Scrap trays roll out of a laser cutter through an opening 1400 mm wide and 271 mm high in its front cover, and this door must close that opening against sparks yet come away quickly, by hand, whenever the trays are emptied. The cover is flat 1.5 mm sheet round the opening, for 96 mm below it and 88 mm above it, and the space in front is free. There is no load but the door's own weight, the surroundings are dusty, and 300 are needed a year.

Hinges would leave a wide door in the way of the trays, so this one lifts off. It is a single piece of 1.5 mm DC01, 350 mm high below its lip, 1440 mm wide at the bottom and 1520 mm at the top. It overlaps the opening by about 40 mm above and below and at least 20 mm at the sides.

It hangs on six M5 screws in the cover, which are only slackened. The upper three sit in keyholes with 11 mm entries, and the lower three in slots open at the bottom edge. Raising the door 18 mm frees all six, and no screw can be lost among the scrap.

The top edge is folded out 22 mm as a lip. It gives both hands a grip on the 7 kg door and stiffens the long edge. With the door raised, the lip is still within the 88 mm of flat cover.

The model, in CadQuery:

```python
"""Front door, in its place on the machine: x from the opening's middle, z up.
The cover's outer face lies at y = 4540, and the opening runs from z = 229 to z = 500."""

import cadquery as cq

T = 1.5
LONG_BEND = 3  # inside radius of the longest folds, which take a wider die
FRONT_Y = 4540
FRONT_DOOR_X, FRONT_DOOR_Z = (720, 760), (190, 540)  # half widths and heights of its lower and upper edge
FRONT_DOOR_LIFT, FRONT_DOOR_GRIP = 18, (22, 12)
CLEAR = {5: 5.5}

upper_holes = [(x, 528) for x in (-735, 0, 735)]
lower_holes = [(x, 202) for x in (-700, 0, 700)]

half = list(zip(FRONT_DOOR_X, FRONT_DOOR_Z))
(out, up), top = FRONT_DOOR_GRIP, FRONT_DOOR_Z[1]
r = CLEAR[5] / 2
front = cq.Workplane("XZ", origin=(0, FRONT_Y, 0))

panel = (
    front.polyline(half + [(-x, z) for x, z in half[::-1]])
    .close()
    .extrude(-T)
    .edges("|Y")
    .fillet(3)
)

bend = LONG_BEND + T
grip_length = 2 * FRONT_DOOR_X[1] - 20
grip = (
    cq.Workplane("YZ", origin=(-grip_length / 2, 0, 0))
    .moveTo(FRONT_Y, top)
    .lineTo(FRONT_Y, top + up - bend)
    .tangentArcPoint((bend, bend))
    .lineTo(FRONT_Y + out, top + up)
    .lineTo(FRONT_Y + out, top + up - T)
    .lineTo(FRONT_Y + bend, top + up - T)
    .tangentArcPoint((-LONG_BEND, -LONG_BEND))
    .lineTo(FRONT_Y + T, top)
    .close()
    .extrude(grip_length)
)

slots = (
    front.pushPoints([(x, z - FRONT_DOOR_LIFT / 2) for x, z in upper_holes + lower_holes])
    .slot2D(FRONT_DOOR_LIFT + 2 * r, 2 * r, 90)
    .extrude(-T)
)
head_holes = (
    front.pushPoints([(x, z - FRONT_DOOR_LIFT) for x, z in upper_holes])
    .circle(2 * r)
    .extrude(-T)
)

result = panel.union(grip).cut(slots).cut(head_holes)
```
